Please design the top of a steel charging post that stands outdoors in car parks. It must shed rain away from the front, where people use a card reader, and close the post to IP54 and IK10.

The post is 332 mm wide and 270 mm deep at its full height of 1,275 mm, which nothing may exceed. Its back is upright. Each side leans outward by 2.07° going up, and the front by 3.14°. The walls are 1.5 mm steel, and their top edges will be cut to suit the underside you choose.

Two things limit the shape. A label covers the front face up to 1,263 mm above ground, and an antenna on the back reaches 1,143 mm. Somebody may shove the post at its top edge with 500 N. Temperatures run from -30 to +50 °C. We build 2,000 posts a year.

Rain has to leave at the back, so the roof is highest at the front and falls 85 mm to the rear in a single arc. It is level only at the front edge and reaches 35° at the back, so water does not stand on it. The front face keeps its height for the label, and the rear edge's underside, at 1,188 mm, stays 45 mm above the antenna.

One radius, 471 mm outside, means the blank needs only rolling, with no press tool. It is 1.5 mm DC01, like the walls it is welded to, laser cut and then coated with the body. The side edges draw in from 332 to 326 mm toward the lower rear, which keeps them flush with the leaning walls.

The sheet lies on the walls' edges and is welded all round, which seals it. A shove at the level front edge enters along the sheet: 500 / (332 x 1.5) = 1 MPa. The outer edges are rounded by 0.6 mm where the weld is dressed.

The model, in FreeCAD:

```python
"""Roof. Rolled; it lies on the walls' edges. The origin is the middle of its front edge."""

import math

import FreeCAD as App
import Part
from FreeCAD import Vector

HEIGHT = 1275
FOOT_W = 240
TOP_W, TOP_D = 332, 270
SHEET = 1.5  # thickness of the roof, and of the walls under it
ROOF_FALL = 85  # one arc, level at the front edge
ROOF_EDGE = 0.6  # dressed corner weld round the roof
ROOF_R = (TOP_D**2 + ROOF_FALL**2) / (2 * ROOF_FALL)
ROOF_SWEEP = math.degrees(math.atan(TOP_D / (ROOF_R - ROOF_FALL))) + 0.1  # laps the back's edge

x = TOP_W / 2 + 1
section = Part.Face(Part.makePolygon([
    Vector(-x, 0, -SHEET),
    Vector(-x, 0, 0),
    Vector(x, 0, 0),
    Vector(x, 0, -SHEET),
    Vector(-x, 0, -SHEET),
]))
roof = section.revolve(Vector(0, 0, -ROOF_R), Vector(-1, 0, 0), ROOF_SWEEP)

y = 2 * TOP_D
front = Part.Face(Part.makePolygon([
    Vector(-FOOT_W / 2, y, -HEIGHT),
    Vector(FOOT_W / 2, y, -HEIGHT),
    Vector(TOP_W - FOOT_W / 2, y, HEIGHT),
    Vector(FOOT_W / 2 - TOP_W, y, HEIGHT),
    Vector(-FOOT_W / 2, y, -HEIGHT),
]))
roof = roof.common(front.extrude(Vector(0, -2 * y, 0)))

top = max(roof.Faces, key=lambda f: f.Area)
roof = roof.makeFillet(ROOF_EDGE, top.Edges)

result = roof
Part.show(result)
```
